- Hand-turned valve on the air splitter of a soft swimmer. It decides which of four feeds get air.
- Datum: the ring's middle plane and axis.
- Hub: smooth resin, 11 mm across, 9.4 mm between a 20 mm flange and a 12 mm lip with a cone for pushing the ring on.
- Supply: a groove round the hub, 1.4 mm wide, 1.5 mm to one side of the middle plane.
- Feeds: 1.2 mm holes, 1.5 mm to the other side. Feeds 1 to 4 lie at 225°, 135°, 45° and 315°, each marked on the flange.
- Combinations wanted: all; 1+2; 3+4; 1+3; 2+4; 1+4; 2+3. Feeds not chosen must be shut.
- Holds 0.45 bar, under water. It is turned with wet fingers while the air is off, and must stay where it is put.
- 5 a year.

A rubber ring can be valve, seal and brake at once. I cast it in silicone of Shore 40A with an 8.5 mm bore. On the 11 mm hub it is stretched by 29%, and its grip shuts the ports and holds the setting. I estimate about twice the air's pressure at the seal, still to be tested. PTFE grease lets it turn.

Pockets 4.6 mm long bridge groove and port. Seven combinations need only eight pockets, because the ports are a quarter turn apart. Four pockets feed everything at 0°, two more feed 1+2 at 30°, and two feed 1+3 at 60°. Each further quarter turn gives the next combination. An idle port is always at least 30° from a pocket.

A groove on the outside lies over each pocket: where it meets a mark on the flange, that feed is on. The ring is 19 mm across and 9 mm long, which leaves 2.75 mm between a pocket and its groove.

A pin with ribs forms the bore, so no parting line crosses the seal. The rubber is stripped off it.

The model, in build123d:

```python
"""Selector ring. Stiff silicone, blue. It turns on a film of PTFE grease, and its own grip keeps it where it is set."""

from build123d import *

LEAD_IN = 0.4
FEED_ANGLES = (225, 135, 45, 315)  # groups 1 to 4
RING_D, RING_L, RING_EDGE = 19, 9, 1.5
RING_BORE = 8.5
POCKET_W, POCKET_L, POCKET_DEPTH = 1.1, 4.6, 2  # as cast; stretched, a pocket is 2 wide and 1.7 deep
TICK_W = 1  # a tick lies over each pocket and each port: where two meet, that group is fed
STRAIGHT, TURN, TWIST = 0, 30, 60  # the ring's settings; each quarter turn further feeds the next groups round the body
SETTINGS = {STRAIGHT: (1, 2, 3, 4), TURN: (1, 2), TWIST: (1, 3)}
POCKET_ANGLES = [FEED_ANGLES[group - 1] - setting for setting, groups in SETTINGS.items() for group in groups]


def turned_about_z(*points):
    """A round body from its corners, as (diameter, z)."""
    with BuildPart() as part:
        with BuildSketch(Plane.XZ):
            with BuildLine():
                Polyline(*[(diameter / 2, z) for diameter, z in points], close=True)
            make_face()
        revolve(axis=Axis.Z)
    return part.part


def ring_bore():
    """The selector ring's bore, with its lead-in and its eight pockets."""
    end, mouth = RING_L / 2, RING_BORE + 2 * LEAD_IN
    bore = turned_about_z((0, end), (mouth, end), (RING_BORE, end - LEAD_IN), (RING_BORE, -end), (0, -end))
    with BuildPart() as room:
        add(bore)
        with BuildSketch(*[Plane.YZ.rotated((0, 0, angle)) for angle in POCKET_ANGLES]):
            SlotOverall(POCKET_L, POCKET_W, rotation=90)
        extrude(amount=RING_BORE / 2 + POCKET_DEPTH)
    return room.part


bore = ring_bore()
with BuildPart() as part:
    Cylinder(RING_D / 2, RING_L)
    fillet(part.edges().sort_by(Axis.Z)[0], RING_EDGE)
    add(bore, mode=Mode.SUBTRACT)
    with Locations(*[Rot(0, 0, angle) * Pos(RING_D / 2, 0) for angle in POCKET_ANGLES]):
        Cylinder(TICK_W / 2, RING_L, mode=Mode.SUBTRACT)

result = part.part
```
